An electronics box hangs by one side wall from a bridge that travels under the ceiling of an X-ray room, and it opens downward so that a technician can work on it in place; this part closes it above the patient. The box measures 515 x 185 mm outside, with 2 mm walls whose free edges are level, and each end wall has two 4.5 mm holes, 20 and 165 mm from the outer face of the hanging wall and 11 mm from the free edge, while one end wall also has an open motor slot from 43 to 111 mm. The bridge starts and stops at about 1 m/s², the room is wiped with disinfectant, and 600 are needed a year.

The lid hangs over people, so its screws should go in sideways and be loaded across their shanks, not pull out of a thin sheet. I fold it from 2 mm 5052 aluminium, which bends well and keeps the lid near 0.5 kg, and powder-coat it for wiping.

Except at its tabs, the flat covers the full 515 x 185 mm and closes on the wall edges. Four tabs, 20 mm wide and 22 mm deep, fold up inside the end walls at 20 and 165 mm, clear of the motor slot. Their outer faces are 510 mm apart, and the walls 511 mm. Tabs at the full 511 mm would leave no clearance, and with box and lid both coated, about 0.08 mm on each of the four meeting faces would make the lid some 0.3 mm too long to slide in. At 510 mm some 0.7 mm stays free under the coats, and the screws then draw the walls to the tabs. Each has a 3.3 mm pilot hole, 13 mm from the lid's outer face, which meets the wall's hole and takes a 4.2 mm tapping screw. Notches 2 mm wide on both sides of each tab let it bend without tearing the flat.

The part in build123d (millimetres):

```python
"""Drive box lid, drawn upside down: +z points down as it hangs.

x runs from the outer face of the box's hanging wall, y from the middle of the box's length, and the lid's outer face lies at z = 138.
"""

import math
from functools import cache
from typing import NamedTuple
from build123d import *

X, Y, Z = Vector(1, 0, 0), Vector(0, 1, 0), Vector(0, 0, 1)
CUT = Mode.SUBTRACT
SIDES = (-1, 1)


def facing(at, way, across=None):
    """A place whose z points along way."""
    return Plane(origin=at, z_dir=way, x_dir=across or (Y if abs(Vector(way).X) > 0.9 else X - Vector(way) * Vector(way).X)).location


def ring_of(count, radius, start=0):
    """Points evenly spaced on a circle."""
    return [(radius * math.cos(a := math.radians(start + 360 * k / count)), radius * math.sin(a)) for k in range(count)]


def grid_of(us, vs):
    return [(u, v) for u in us for v in vs]


def both(size):
    return -size, size


class Screws(NamedTuple):
    """A pattern of like screws. Each place lies under a head, with the shank toward -z; grip is what they clamp."""
    standard: str
    d: float
    length: float
    grip: float
    places: tuple

    def moved(self, *frames):
        return self._replace(places=tuple(frame * at for frame in frames for at in self.places))

    def seen_from(self, frame):
        return self.moved(frame.inverse())


def screws(standard, d, length, grip, way, points):
    return Screws(standard, d, length, grip, tuple(facing(point, -Vector(way)) for point in points))


SUNK = "ISO10642"
TAPPING = "TAPPING"
PITCH = {3: 0.5, 4: 0.7, 5: 0.8, 6: 1, 8: 1.25, 10: 1.5, 12: 1.75, 16: 2}
PILOT = {2.9: 2.3, 4.2: 3.3}
WASHER = {4: (4.3, 9, 0.8), 6: (6.4, 12, 1.6), 10: (10.5, 20, 2), 12: (13, 24, 2.5)}
CEILING = 2990
RAIL_H = 95
SHOE_H = 25
BRIDGE_Y = -145
BRIDGE_DROP = 105
X_POSE, Y_POSE, Z_POSE = 260, 465, 450  # from the middle of the travel; Z from the top
RAILS = Pos(-280, -270, CEILING - SHOE_H - RAIL_H)
BRIDGE = RAILS * Pos(X_POSE, 0, -BRIDGE_DROP)
BOX_T = 2
BOX_W = 185
BOX_H = 138
DRIVE_BOX_L = 515
LID_TABS, LID_TAB_W, LID_TAB_H = (20, BOX_W - 20), 20, 22
LID_PLAY = 0.5  # between each end wall and its tabs, since both are powder-coated
LID_SCREWS = lambda length: Screws(TAPPING, 4.2, 9.5, BOX_T, tuple(facing((x, s * length / 2, BOX_H - 13), Y * s) for x, s in grid_of(LID_TABS, SIDES)))
FRAME_T = 12
LIP_Z = 19
CARRIAGE = BRIDGE * Pos(0, BRIDGE_Y + Y_POSE, -LIP_Z)
SECTION_R, SECTION_STEP, SECTION_L, SECTION_WALL, WIPER_T = 77.5, 12.5, 810, 4, 6
RADIUS = [SECTION_R - k * SECTION_STEP for k in range(4)]
SECTIONS = [CARRIAGE * Pos(0, 0, -k * Z_POSE / 3 - min(k, 1) * WIPER_T) * Rot(0, 0, 30 + 60 * k) for k in range(4)]
LENGTH = [SECTION_L + max(k - 1, 0) * WIPER_T for k in range(4)]
SYNC_ANGLE = 146
SYNC_R = 9.5
SYNC_RISE = 3.75
SYNC_ROPE = 1.2
EYELET_Z = -30
ROPE_TAB_T = 3
SYNC_PULLEY = lambda k: Rot(0, 0, SYNC_ANGLE) * facing((RADIUS[k] - SECTION_WALL - 0.1, 0, 30 - LENGTH[k]), -X)
SYNC_LEG = lambda k: (SYNC_PULLEY(k) * Pos(SYNC_R, 0, SYNC_RISE)).position
EYELET = lambda k: Rot(0, 0, SYNC_ANGLE - 60) * facing((RADIUS[k], 0, EYELET_Z), X)
DECK_ANCHOR, TAB_ANCHOR = (tuple(SYNC_LEG(k).rotate(Axis.Z, angle))[:2] for k, angle in ((1, 90), (2, 60)))
ROPE_TAB_SCREW = screws(SUNK, 4, 12, ROPE_TAB_T + WASHER[4][2], -Z, [(*ring_of(3, RADIUS[1] - 4.5)[2], ROPE_TAB_T + WASHER[4][2])])


def outline(*corners):
    """A closed sketch through (u, v) or (u, v, corner radius); (u, v, "via") is a point on an arc between its neighbours."""
    points, stops = [Vector(*c[:2]) for c in corners], []
    for k, corner in enumerate(corners):
        here, radius = points[k], corner[2] if len(corner) > 2 else 0
        if radius == "via" or not radius:
            stops.append((here, radius == "via"))
            continue
        back, on = (points[k - 1] - here).normalized(), (points[(k + 1) % len(points)] - here).normalized()
        half = math.radians(back.get_angle(on)) / 2
        leg, bulge = radius / math.tan(half), radius / math.sin(half) - radius
        stops += [(here + back * leg, False), (here + (back + on).normalized() * bulge, True), (here + on * leg, False)]
    edges = []
    for (a, a_via), (b, b_via), (c, _) in zip(stops, stops[1:] + stops[:1], stops[2:] + stops[:2]):
        if b_via:
            edges.append(Edge.make_three_point_arc(a, b, c))
        elif not a_via and (b - a).length > 1e-6:
            edges.append(Edge.make_line(a, b))
    face = Face(Wire(edges))
    return face if face.normal_at().Z > 0 else -face


def oblong(u, v, radius=0):
    (u0, u1), (v0, v1) = sorted(u), sorted(v)
    return outline((u0, v0, radius), (u1, v0, radius), (u1, v1, radius), (u0, v1, radius))


def bent(path, t, radius):
    """The section of a bent sheet: one face runs along path, and the metal lies on its left. A corner may name its own inside radius."""
    points, radii = [Vector(*p[:2]) for p in path], [p[2] if len(p) > 2 else radius for p in path]
    lefts = [Z.cross(b - a).normalized() for a, b in zip(points, points[1:])]
    near, far = [], []
    for k, (point, radius) in enumerate(zip(points, radii)):
        before, after = lefts[max(k - 1, 0)], lefts[min(k, len(lefts) - 1)]
        turn, other = before.cross(after).Z, point + (before + after) * (t / (1 + before.dot(after)))
        near.append((point.X, point.Y, 0 if abs(turn) < 1e-9 else radius + t * (turn > 0)))
        far.append((other.X, other.Y, 0 if abs(turn) < 1e-9 else radius + t * (turn < 0)))
    return outline(*near, *far[::-1])


def prism(sketch, axis, span, mode=Mode.ADD):
    """Extrudes a sketch along X (drawn in y, z), Y (in x, z) or Z (in x, y)."""
    plane = Plane.YZ if axis is X else Plane.XZ if axis is Y else Plane.XY
    extrude(Pos(axis * min(span)) * (plane * sketch), max(span) - min(span), dir=axis, mode=mode)


def block(x, y, z, mode=Mode.ADD):
    prism(oblong(x, y), Z, z, mode)


@cache
def hole_shape(*profile):
    return Solid.revolve(Plane.XZ * outline(*profile), 360, Axis.Z)


def cut_holes(places, *profile):
    add([at * hole_shape(*profile) for at in places], mode=CUT)


def tap(*patterns, through=0):
    """Tapped holes behind the grip (pilot holes for tapping screws): blind, or through a wall of that thickness."""
    for s in patterns:
        r, top = PILOT.get(s.d, s.d) / 2, -s.grip
        if through:
            cut_holes(s.places, (0, top + 0.3), (r, top + 0.3), (r, top - through), (0, top - through))
        elif s.standard == TAPPING:
            cut_holes(s.places, (0, top), (r, top), (r, -s.length - 1), (0, -s.length - 1))
        else:
            pitch = PITCH[s.d]
            core, end = r - pitch / 2, -s.length - 2 * pitch
            cut_holes(s.places, (0, top), (r, top), (r, end), (core, end), (core, end - 2 * pitch), (0, end - 2 * pitch - 0.6 * core))


def box_lid(length):
    """Its four tabs lie inside the box's end walls."""
    with BuildPart() as part:
        t, end, low = BOX_T, length / 2 - BOX_T - LID_PLAY, BOX_H - LID_TAB_H
        block((0, BOX_W), both(length / 2), (BOX_H - t, BOX_H))
        for x in LID_TABS:
            for s in SIDES:
                block((x - LID_TAB_W / 2 - t, x + LID_TAB_W / 2 + t), (s * (end - 3 * t), s * length), (low, BOX_H), CUT)
            prism(bent([(end, low), (end, BOX_H), (-end, BOX_H), (-end, low)], t, t), X, (x - LID_TAB_W / 2, x + LID_TAB_W / 2))
        tap(LID_SCREWS(length), through=t + LID_PLAY)
    return part.part


@cache
def make_drive_box_lid():
    return box_lid(DRIVE_BOX_L)


JOINTS, STOPS, LOOPS, COUPLES, FOLLOWERS, SPRINGS, DRIVES, TOOLS, CARRIES, MOUNTED, CABLES = ([] for _ in range(11))


def spot(frame, x=0, y=0, z=0):
    return list((frame * Pos(x, y, z)).position)


def cable(d, finish, *runs):
    """runs: (body, frame, point, point, ...), one after the other."""
    stops = [(body, Vector(spot(frame, *point))) for body, frame, *points in runs for point in points]
    legs = [(b[1] - a[1]) * (b[1] - a[1]).length for a, b in zip(stops, stops[1:])]  # the longer leg sets the way
    ways = [(legs[max(k - 1, 0)] + legs[min(k, len(legs) - 1)]).normalized() for k in range(len(stops))]
    CABLES.append({"d": d, "finish": finish, "through": [[body, list(at), list(way)] for (body, at), way in zip(stops, ways)]})


SECTION_BODIES = ("carriage", "second section", "third section", "column")
ROPE = "steel"


def arc_over(radius, *angles):
    return [(radius * math.cos(math.radians(a)), radius * math.sin(math.radians(a))) for a in angles]


for k, frame, anchor, top in ((1, CARRIAGE, DECK_ANCHOR, FRAME_T), (2, SECTIONS[1], TAB_ANCHOR, ROPE_TAB_SCREW.grip)):
    cable(SYNC_ROPE, ROPE, (SECTION_BODIES[k - 1], frame, (*anchor, top), (*anchor, 0)),
          (SECTION_BODIES[k], SECTIONS[k] * SYNC_PULLEY(k), *((x, y, SYNC_RISE) for x, y in arc_over(SYNC_R, 0, 45, 90, 135, 180))),
          (SECTION_BODIES[k + 1], SECTIONS[k + 1] * EYELET(k + 1), (-2, -25, 4), (0, -4, 3.5), (0, 0, 0), (0, 0, -SECTION_WALL - 3)))

result = make_drive_box_lid()
```
